We need the cap over the fan motor of a window cleaning robot. It lets the fan's air out and is also the handle: a hand pulls the robot off the glass by it, with up to 130 N straight up.

Heights are from the glass, radii from the fan's axis. The motor is 35.8 mm across and ends at 113 mm; its terminals stand 14 mm either side of the axis. The cap comes up from inside the shell through a round collar, 84.2 mm wide at 72.5 mm height and 84.5 mm at 69. Inside, the shell offers four bosses at radius 50, at 45° to the long axis, with faces at 60.3 mm and pilots for 2.2 mm screws. They are 4.8 mm wide and hang from the shell's ceiling at 65.2 mm. The fan housing's roof lies at 58 mm. Two 1.5 mm leads cross the cap's wall at x -41, y 9, height 62.6. A fork on that roof holds them; it is 5.6 mm wide, reaches out to x -40.5, into the line of the cap's wall, and stands up to 64.2 mm. A film disc, 26 x 0.5 mm, goes on top. Stay below 135 mm. 50,000 a year, visible and handled wet.

The pull decides how it is held. Four ears reach out under the shell's bosses, so lifting presses ear on boss and the screws only locate. Each ear carries 130 / 4 = 33 N and has two ribs, 4 mm high.

At this volume it is injection moulded in ABS with a 1.8 mm wall, then painted silver. The side leans 1.7°, which frees it from the mould and lets it rise through the collar with 0.2 mm of play a side. The top is at 120 mm, clear of the motor's end.

Sixteen radial slots in the top let the air out. They widen from 3 to 4.6 mm and open about 1,050 mm² in all. They point upward, so the cavity forms them without slides, as it does the 36 shallow flutes down the side. A notch in the lower edge passes the leads, and a 0.5 mm recess takes the film disc flush.

The part in build123d (millimetres):

```python
"""Turret."""

import functools
import math
from build123d import *

WALL = 1.8
RIB = 1.2
DRAFT = 0.6
SMALL_CLEAR = 2.5
FILM = 0.5
TOP_Z = 67
COLLAR_Z = 72.5
TURRET_R, TURRET_DRAFT, TURRET_Z = 41.9, 1.7, 120  # its radius at the collar
TURRET_EDGE_Z, TURRET_FILLET, TURRET_DISC_R = 114.5, 4, 13
VENTS, VENT_R, VENT_W = 16, (20, 34.2), (3, 4.6)
FLUTES, FLUTE_DEPTH = 36, 0.55
EAR_Z, EAR_R, EAR_W = 58.5, 50, 10  # four ears inside the shell
FAN_LEAD_Y = 9
BASE = (Align.CENTER, Align.CENTER, Align.MIN)


def slope(height, draft=DRAFT):
    """How far a drafted wall leans over that height."""
    return height * math.tan(math.radians(draft))


def polar(r, angle):
    return r * math.cos(math.radians(angle)), r * math.sin(math.radians(angle))


def level(z):
    return Plane.XY.offset(z)


def drafted(part, z0, z1, mode=Mode.ADD, draft=DRAFT):
    """Extrudes the last sketch from height z0 to z1, up or down; it narrows by the draft on its way."""
    faces, part.pending_faces, part.pending_face_planes = part.pending_faces, [], []
    solids = [Solid.extrude_taper(f if f.normal_at().Z > 0 else -f, (0, 0, abs(z1 - z0)), draft) for f in faces]
    add([(s if (s.center().Z > 0) == (z1 > z0) else s.mirror(Plane.XY)).moved(Pos(0, 0, z0)) for s in solids], mode=mode)


def posts(places, r, z0, z1, mode=Mode.ADD, draft=DRAFT):
    """Round posts or holes of radius r at z0, narrowing toward z1."""
    ends = (r, r - slope(abs(z1 - z0), draft))[:: 1 if z1 > z0 else -1]
    with Locations(*[(x, y, min(z0, z1)) for x, y in places]):
        if draft:
            Cone(*ends, abs(z1 - z0), align=BASE, mode=mode)
        else:
            Cylinder(r, abs(z1 - z0), align=BASE, mode=mode)


def holes(places, d, z0, z1, lead_in=0.0):
    """Straight holes from z0 to z1, with a chamfer at their mouth, z0."""
    posts(places, d / 2, z0, z1, Mode.SUBTRACT, 0)
    if lead_in:
        posts(places, d / 2 + lead_in, z0, z0 + math.copysign(lead_in, z1 - z0), Mode.SUBTRACT, 45)


def turret_r(z):
    return TURRET_R - slope(z - COLLAR_Z, TURRET_DRAFT)


EAR_PLACES = [polar(EAR_R, a) for a in range(45, 360, 90)]


def dome(inset):
    """The turret's outside, or the face that lies so far within it."""
    rim, top = TURRET_DISC_R + 0.3, TURRET_Z - inset
    corner = (turret_r(TURRET_EDGE_Z) - inset, TURRET_EDGE_Z - 0.7 * inset)
    with BuildSketch() as section:
        with BuildLine():
            crown = RadiusArc((rim, top), corner, 140)
            Polyline(crown @ 1, (turret_r(EAR_Z) - inset, EAR_Z), (0, EAR_Z), (0, top - FILM), (rim - 0.1 - inset, top - FILM), crown @ 0)
        make_face()
        fillet(section.vertices().sort_by_distance((*corner, 0))[0], TURRET_FILLET - inset)
    return Plane.XZ * section.face()


@functools.cache
def turret_room():
    with BuildPart() as room:
        revolve(dome(WALL), Axis.Z)
        # Notch for the fan's leads
        with BuildSketch():
            with Locations((-TURRET_R + 2, FAN_LEAD_Y)):
                Rectangle(8, 9)
        drafted(room, EAR_Z, TOP_Z - WALL, draft=3)
    return room.part


def vent_outline():
    (r0, r1), (w0, w1) = VENT_R, VENT_W
    with BuildSketch() as vent:
        with BuildLine():
            inner = ThreePointArc((r0, w0 / 2), (r0 - w0 / 2, 0), (r0, -w0 / 2))
            outer = ThreePointArc((r1, -w1 / 2), (r1 + w1 / 2, 0), (r1, w1 / 2))
            Line(inner @ 1, outer @ 0)
            Line(outer @ 1, inner @ 0)
        make_face()
    return vent.sketch


with BuildPart() as turret:
    revolve(dome(0), Axis.Z)
    with BuildSketch(level(EAR_Z)):
        with PolarLocations(EAR_R - 6, len(EAR_PLACES), 45):
            SlotCenterToCenter(10, EAR_W)
    extrude(amount=WALL)
    # The turret is the handle, so each ear has two ribs
    with BuildSketch():
        with PolarLocations(EAR_R - 6, len(EAR_PLACES), 45), GridLocations(0, EAR_W - RIB - 0.4, 1, 2):
            Rectangle(10, RIB)
    drafted(turret, EAR_Z + WALL, EAR_Z + WALL + 4)
    add(turret_room(), mode=Mode.SUBTRACT)
    holes(EAR_PLACES, SMALL_CLEAR, EAR_Z, EAR_Z + WALL)
    # Flutes, which run out below the rounded edge
    flute_top = TURRET_EDGE_Z - TURRET_FILLET
    root = TURRET_R - FLUTE_DEPTH - slope(flute_top - COLLAR_Z) / math.sin(math.radians(55))
    with BuildSketch():
        with PolarLocations(root, FLUTES, 180 / FLUTES):
            Polygon((0, 0), polar(3.6, -55), polar(3.6, 55), align=None)
    drafted(turret, flute_top, COLLAR_Z, Mode.SUBTRACT)
    # Vents
    with BuildSketch(level(flute_top)):
        with PolarLocations(0, VENTS):
            add(vent_outline())
    extrude(amount=TURRET_Z - flute_top, mode=Mode.SUBTRACT)

result = turret.part
```
